At the top of each pole of a 400 A indoor knife switch, one contact takes the cable and grips the moving blade; the maker needs 9,000 a year and has no brazing line. Measured from the centre of its insulator's top face, the insulator offers four sockets, 4.2 mm wide and 1.6 mm deep, on 16 x 13 mm (across x up), and two M5 screws 16 mm apart upright, which pull on a 14 x 30 mm steel strap; an M10 cable lug sits 48 mm up, and a copper blade, 4.76 x 25.4 mm, swings in from the front about a hinge 100 mm below, its centre line 42 mm out and its end 24 mm up. Two ring springs of 2.5 mm wire squeeze the contact with 57 N each, 47 mm out, at 0.75 mm down and 16.75 mm up, and their backs cross together 23.5 mm out and 8 mm up.

Cable palm and blade grip are folded from one 2.28 mm copper strip in a multi-stage press tool, then tinned, so the current path has no joint to braze. Copper relaxes when warm, so the ring springs supply most of the grip. The leaves add the rest only if they are bent in: set 4.76 mm apart, one blade thickness, they would add nothing. So each leaf leans in from its foot, by 0.25 mm at the ring seats, which leaves a free gap of 4.26 mm there. The blade pushes the leaves back upright, and their lands then lie flat on it. The part is drawn free, as it leaves the press tool.

- **Leaves:** a 3 mm slit splits each into two fingers, so each ring presses its own pair. Cone seats hold the ring tips, and a 7 x 5 mm window passes their backs.
- **Contact land:** the leaves bear only on a 12 mm high band around the seats and stand off below it, so the force lands where the rings press. The tips flare by 1.6 mm each to guide the blade in.
- **Tongue:** 25 mm wide, it carries 400/(25 x 2.28) = 7 A/mm² before the lug. That is high for a bar, though the path is short, so a heat run must prove it.
- **Floor:** four half-sheared 4 mm pegs key into the insulator and stop the cable bolt from twisting the jaw.

The part in CadQuery (millimetres):

```python
"""Jaw, drawn free, without blade or rings. Z points out from the insulator's top face, Y up."""

import math

import cadquery as cq

M5_HOLE = 5.5
M10_HOLE = 11
POST_SCREWS = 16  # two M5 from inside the insulator
PEG_D, PEG_H, PEG_GRID = 4, 1.3, (16, 13)  # half-sheared pegs key each contact into its insulator
STRAP_W = 14
BLADE_T = 4.76
LEAF_T, LEAF_R = 2.28, 2.8
NIP = 0.25  # at the rings' seats each leaf is bent so much further in than it sits on the blade
LAND, RELIEF = 41, 0.8  # the leaves bear only from here to the mouth, about the rings' seats, and stand off below
SHOULDER, THROAT, MOUTH, LEAF_TIP, CHEEK_TIP, FLARE = 11, 18, 53, 59, 56, 1.6
JAW_W, JAW_L, JAW_TIP_L, JAW_Y, JAW_SLIT = 35, 38, 32, 8, 3
TONGUE_W, TONGUE_HOLE, TONGUE_END = 25, 48, 12.5  # palm for an M10 cable lug
SEAT_H, SEAT_Y, SEAT_D, SEAT_HOLE = 47, 8.75, 4.2, 1.9  # seats of the rings' tips
WINDOW_H = 23.5
WINDOW_W = 5
WINDOW_L = 7
WINDOW_R = 1.2


def leaf_line(width, gap, flared=True):
    x, nip = (width - LEAF_T) / 2, (gap + LEAF_T) / 2
    jaw = [(nip + RELIEF, THROAT), (nip, LAND), (nip, MOUTH), (nip + FLARE, LEAF_TIP)]
    return [(x, LEAF_T / 2), (x, SHOULDER), *(jaw if flared else [(nip, THROAT), (nip, CHEEK_TIP)])]


def seat_d(gap):
    """A wider jaw has deeper seats, so that all take the same ring."""
    return SEAT_D + gap - BLADE_T


def both_sides(half):
    return [(-x, y) for x, y in reversed(half)] + half


def folded(section, line, t, r):
    """Section of a strip of thickness t, bent with inside radius r."""
    # down the right-hand side of the line, then back along the other
    for i, side in enumerate((line, line[::-1])):
        points = [cq.Vector(*p) for p in side]
        runs = [(b - a).normalized() for a, b in zip(points, points[1:])]
        offsets = [cq.Vector(u.y, -u.x) * (t / 2) for u in runs]
        start, end = points[0] + offsets[0], points[-1] + offsets[-1]
        section = section.lineTo(start.x, start.y) if i else section.moveTo(start.x, start.y)
        for p, u, v, m, n in zip(points[1:], runs, runs[1:], offsets, offsets[1:]):
            setback = (r + t / 2) * math.tan(u.getAngle(v) / 2)
            a, b = p - u * setback + m, p + v * setback + n
            section = section.lineTo(a.x, a.y).tangentArcPoint((b.x, b.y), relative=False)
        section = section.lineTo(end.x, end.y)
    return section.close()


def footed(contact):
    """A contact with the screw holes and pegs of its floor."""
    floor = cq.Workplane("XY", origin=(0, 0, LEAF_T))
    return (
        contact.copyWorkplane(floor)
        .pushPoints([(0, -POST_SCREWS / 2), (0, POST_SCREWS / 2)])
        .hole(M5_HOLE, LEAF_T)
        .copyWorkplane(floor)
        .rarray(*PEG_GRID, 2, 2)
        .hole(PEG_D, PEG_H)
        .copyWorkplane(cq.Workplane("XY"))
        .rarray(*PEG_GRID, 2, 2)
        .circle(PEG_D / 2)
        .extrude(-PEG_H)
    )


gap = BLADE_T  # with the blade in

# each free leaf leans in from its foot, so that its land comes flat on the blade
lean = NIP / SEAT_H
free_line = [(x - lean * z, z) for x, z in leaf_line(JAW_W, gap)]
jaw = folded(
    cq.Workplane("XZ", origin=(0, JAW_Y, 0)), both_sides(free_line), LEAF_T, LEAF_R
).extrude(JAW_L / 2, both=True)

# each leaf tapers to two fingers
side = cq.Workplane("YZ", origin=(0, JAW_Y, 0))
taper = (
    side.polyline(
        both_sides([(JAW_L / 2, 0), (JAW_L / 2, WINDOW_H), (JAW_TIP_L / 2, SEAT_H), (JAW_TIP_L / 2, LEAF_TIP + 1)])
    )
    .close()
    .extrude(JAW_W, both=True)
)
window = (
    cq.Workplane("YZ", origin=(0, JAW_Y, WINDOW_H))
    .rect(WINDOW_L, WINDOW_W)
    .extrude(JAW_W, both=True)
    .edges("|X")
    .fillet(WINDOW_R)
)
slit = (
    cq.Workplane("YZ", origin=(0, JAW_Y, WINDOW_H + LEAF_TIP / 2))
    .rect(JAW_SLIT, LEAF_TIP)
    .extrude(JAW_W, both=True)
)
jaw = jaw.intersect(taper).cut(window).cut(slit)

tongue_l = TONGUE_HOLE + TONGUE_END
tongue = cq.Workplane("XY").center(0, tongue_l / 2).rect(TONGUE_W, tongue_l).extrude(LEAF_T)
strap = cq.Workplane("XY").slot2D(POST_SCREWS + STRAP_W, STRAP_W, 90).extrude(LEAF_T)
jaw = (
    jaw.union(tongue)
    .union(strap)
    .copyWorkplane(cq.Workplane("XY", origin=(0, TONGUE_HOLE, LEAF_T)))
    .hole(M10_HOLE, LEAF_T)
)

# ring seats on the outer faces of both leaves, square to their lean
for s in (-1, 1):
    leaf = cq.Plane(origin=(s * ((gap + LEAF_T) / 2 - NIP), JAW_Y, SEAT_H), xDir=(0, 1, 0), normal=(s, 0, lean))
    jaw = (
        jaw.copyWorkplane(cq.Workplane(leaf).workplane(offset=LEAF_T / 2))
        .pushPoints([(-SEAT_Y, 0), (SEAT_Y, 0)])
        .cskHole(SEAT_HOLE, seat_d(gap), 90, LEAF_T)
    )

result = footed(jaw)
```
